This cover closes the rear half of a low mobile robot. Datum: floor, midway between the drive wheels; X forward, Y left, Z up.
- Wheels: 220 diameter, axle at Z 110, outer faces at Y ±315; they rise 9.
- The front cover starts at X 47. This one must slide off rearwards, wheels in place.
- Six level M5 screws at Z 58: X −156 and −266 on each side, and ±16° round the tail (radius 425 about X −83).
- An aluminium bumper rail is bonded round the outside of the skirt, Z 24 to 66, under the same six screws.
- Two M5 deck screws at (−255, ±138); the deck below is at Z 234.2.
- A lift frame reaching X −200 and Y ±266 sinks through the top.
- Control panel behind the tail: Y ±263, Z 67 to 183.
- Corner lamps at Z 215, 112 x 15, facing 64° off the tail.
- Battery key: left, X −300, Z 158. Bumper lead: tail centre, Z 38.5, 11 thick.
- Stay within X −530, Y ±330, Z 250.
- Radio must pass. 300 a year.

Radio rules out metal, and 300 covers a year don't pay for an injection mould this size. I vacuum-form ABS with a finished wall of 3.6 mm, then drill and rout it. The walls lean in 3°, and the raised rings round the wheel arches 1°, so that the cover leaves its tool, and the top edge has a 10 mm radius.

The arch has a radius of 120 mm about Z 113, which leaves a little under 4 mm over a fully risen tyre. The cover ends at X 41. There the arch is 226 mm high, so it slides back over the 220 mm wheels; an edge beyond X 54 would hang below 220 mm and catch them.

The tail window is 514 x 110 mm, so the panel's edges stay hidden behind it. Screw holes are 6.6 mm for M5, because ABS grows about 0.8 mm over 500 mm in 20 °C. The key gets a 44 mm hole. Each side is trimmed 1.5 mm flat at the skirt, so the cover lies steady for routing. That thins the wall to 2.1 mm at the lower edge, behind the bumper rail.

The model, in CadQuery:

```python
"""Rear shell."""

from math import asin, cos, degrees, radians, sin, sqrt, tan
import cadquery as cq


def polar(r, angle, about=(0, 0)):
    return (about[0] + r * cos(radians(angle)), about[1] + r * sin(radians(angle)))


SIDES = (-1, 1)  # right, left
CLEAR = {3: 3.4, 4: 4.5, 5: 5.5, 6: 6.6, 8: 9, 10: 11}
BODY_PLAN = (508, 425, 315, 140)  # nose, nose radius, half width, corner radius
NOSE, NOSE_R, HALF_W, CORNER_R = BODY_PLAN
NOSE_CENTRE = (NOSE - NOSE_R, 0)
CORNER_FROM = degrees(asin((HALF_W - CORNER_R) / (NOSE_R - CORNER_R)))
CORNER_CENTRE = polar(NOSE_R - CORNER_R, CORNER_FROM, NOSE_CENTRE)
CORNER_MID = (CORNER_FROM + 90) / 2
SKIRT_Z, DECK_Z, TOP_Z = 24, 196, 238
DRAFT = 3
WALL = 3.6
TOP_EDGE_R = 10
ARCH_R, ARCH_Z, ARCH_FOOT = 120, 113, 180  # foot: its width at the skirt
BROW_R, BROW_DEPTH, BROW_FROM_Z, BROW_DRAFT, BROW_SLOPE, BROW_EDGE_R = 133, 40, 70, 1, 30, 16
SEAM_X, SEAM_GAP = 44, 6
SKIRT_FLAT = 1.5  # trimmed off each side behind the rails, so that a shell lies flat for routing
OPENING = [(-258, -70), (-205, -245), (-150, -272), (212, -272), (246, -212), (250, -160), (278, -50)]  # right half
OPENING_R, OPENING_Z, WINDOW_R = 30, DECK_Z + 2, 6
WINDOW = [(257, 70), (257, 146), (222, 180)]  # left half of each end's window: y, z
WINDOW_X = -380
LENS_Z = 215
LENS_TOP = 112
LENS_BOTTOM = 94
LENS_H = 15
LENS_R = 3
GLUE = 0.25
RAIL_SCREW_Z = 58
RAIL_SIDE_SCREWS, RAIL_NOSE_SCREW = (156, 266), 16  # x along the side; degrees round the nose
POSTS = [(292, -110), (292, 110), (-255, -138), (-255, 138)]
WHEEL_D = 220
AXLE_Z = WHEEL_D / 2
ISOLATOR_AT, ISOLATOR_HOLE = (-300, 158), 44
EDGE_SOCKET_Z, EDGE_SOCKET_HOLE = 38.5, 12


def both_halves(points, axis=0):
    """An outline from its half; axis is the coordinate that changes sign."""
    return points + [tuple(-v if k == axis else v for k, v in enumerate(p)) for p in reversed(points)]


def facing(angle, reach, z, about=(0, 0)):
    """An upright plane that looks out at this angle in plan; its y is up."""
    return cq.Plane((*polar(reach, angle, about), z), (*polar(1, angle + 90), 0), (*polar(1, angle), 0))


def lean(z):
    """How far the shell's wall has leaned in at this height."""
    return (z - SKIRT_Z) * tan(radians(DRAFT))


def plan(inset, z):
    """Straight sides, round ends and blended corners."""
    nose, half, x = NOSE - inset, HALF_W - inset, CORNER_CENTRE[0]
    bx, by = polar(CORNER_R - inset, CORNER_MID, CORNER_CENTRE)
    jx, jy = polar(NOSE_R - inset, CORNER_FROM, NOSE_CENTRE)
    return (
        cq.Workplane("XY", origin=(0, 0, z))
        .moveTo(-x, -half)
        .lineTo(x, -half)
        .threePointArc((bx, -by), (jx, -jy))
        .threePointArc((nose, 0), (jx, jy))
        .threePointArc((bx, by), (x, half))
        .lineTo(-x, half)
        .threePointArc((-bx, by), (-jx, jy))
        .threePointArc((-nose, 0), (-jx, -jy))
        .threePointArc((-bx, -by), (-x, -half))
        .close()
        .val()
    )


def hull(inset):
    """The plan (true at the skirt) with leaning walls and a round top edge, less a skin."""
    skin = inset / cos(radians(DRAFT))
    sections = [plan(skin + lean(z), z) for z in (0, TOP_Z - inset)]
    body = cq.Workplane(obj=cq.Solid.makeLoft(sections, True))
    return body.faces(">Z").edges().fillet(max(TOP_EDGE_R - inset, 1))


def brows(inset):
    """The raised rings round both wheel arches."""
    crown = BROW_R - inset * tan(radians(BROW_SLOPE / 2))
    foot = crown + BROW_DEPTH / tan(radians(BROW_SLOPE))
    ring = (
        cq.Workplane("XZ")
        .polyline([(0, 0), (crown, 0), (foot, -BROW_DEPTH), (0, -BROW_DEPTH)])
        .close()
        .revolve(360, (0, 0, 0), (0, 1, 0))
        .faces(">Z")
        .edges()
        .fillet(BROW_EDGE_R - inset)
    )
    place = (
        cq.Location(facing(-90, HALF_W - lean(BROW_FROM_Z), BROW_FROM_Z))
        * cq.Location((0, 0, 0), (1, 0, 0), -BROW_DRAFT)
        * cq.Location((0, AXLE_Z - BROW_FROM_Z, -inset))
        * cq.Location((0, 0, 0), (0, 0, 1), -90)
    )
    room = cq.Workplane("XY", origin=(0, 0, SKIRT_Z)).box(
        2 * NOSE, 4 * HALF_W, TOP_Z - inset - SKIRT_Z, centered=(True, True, False)
    )
    brow = (
        cq.Workplane(obj=ring.val().moved(place))
        .intersect(room)
        .faces(">Z")
        .edges("not >Y")
        .fillet(TOP_EDGE_R - inset)
    )
    return brow.union(brow.mirror("XZ"))


def shell_form(inset):
    """The rear shell as a solid, before trimming."""
    return hull(inset).union(brows(inset))


def lens_outline(grow):
    return both_halves([(LENS_BOTTOM / 2 + grow / 2, -LENS_H / 2 - grow), (LENS_TOP / 2 + 2 * grow, LENS_H / 2 + grow)])


def light_window():
    """The lens's room in side view, which is the way it is routed."""
    corners = []
    for u, v in lens_outline(0.8):
        radius = CORNER_R - lean(LENS_Z + v) - (WALL + GLUE if u > 0 else WALL - 2)
        out = sqrt(radius**2 - u**2)
        x = CORNER_CENTRE[0] + out * cos(radians(CORNER_MID)) - u * sin(radians(CORNER_MID))
        corners.append((-x, LENS_Z + v))
    return (
        cq.Workplane("XZ")
        .polyline(corners)
        .close()
        .extrude(2 * HALF_W, both=True)
        .edges("|Y")
        .fillet(LENS_R + 0.2)
    )


def rail_screw_planes():
    """On the skirt's outline, at each screw of a bumper rail."""
    planes = [facing(s * 90, HALF_W, RAIL_SCREW_Z, (-x, 0)) for s in SIDES for x in RAIL_SIDE_SCREWS]
    planes += [facing(180 + s * RAIL_NOSE_SCREW, NOSE_R, RAIL_SCREW_Z, (-NOSE_CENTRE[0], 0)) for s in SIDES]
    return planes


def arch():
    return (
        cq.Workplane("XZ")
        .rect(ARCH_FOOT, ARCH_Z)
        .extrude(2 * HALF_W, both=True)
        .moveTo(0, ARCH_Z)
        .circle(ARCH_R)
        .extrude(2 * HALF_W, both=True)
    )


trim = cq.Workplane("XY", origin=(SEAM_X - SEAM_GAP / 2 - 2 * NOSE, 0, SKIRT_Z)).box(
    2 * NOSE, 2 * (HALF_W - SKIRT_FLAT), TOP_Z, centered=(False, True, False)
)
opening = (
    cq.Workplane("XY", origin=(0, 0, OPENING_Z))
    .polyline(both_halves(OPENING, 1))
    .close()
    .extrude(TOP_Z + 1 - OPENING_Z)
    .edges("|Z")
    .fillet(OPENING_R)
)
window = (
    cq.Workplane("YZ", origin=(WINDOW_X, 0, 0))
    .polyline(both_halves(WINDOW))
    .close()
    .extrude(-(NOSE + 1 + WINDOW_X))
    .edges("|X")
    .fillet(WINDOW_R)
)
post_holes = (
    cq.Workplane("XY", origin=(0, 0, TOP_Z - 2 * WALL)).pushPoints(POSTS).circle(CLEAR[6] / 2).extrude(2 * WALL)
)
# for the isolator's key, on the left
isolator_hole = cq.Workplane("XZ").moveTo(*ISOLATOR_AT).circle(ISOLATOR_HOLE / 2).extrude(-HALF_W)
edge_socket = (
    cq.Workplane("YZ", origin=(-NOSE, 0, 0))
    .moveTo(0, EDGE_SOCKET_Z)
    .circle(EDGE_SOCKET_HOLE / 2)
    .extrude(10, both=True)
)

part = (
    shell_form(0)
    .cut(shell_form(WALL))
    .intersect(trim)
    .cut(opening)
    .cut(window)
    .cut(arch())
    .cut(light_window())
    .cut(post_holes)
    .cut(isolator_hole)
)
for plane in rail_screw_planes():
    # wide, for the plastic's growth
    part = part.cut(cq.Workplane(plane).workplane(offset=-10).circle(CLEAR[6] / 2).extrude(11))

result = part.cut(edge_socket)
```
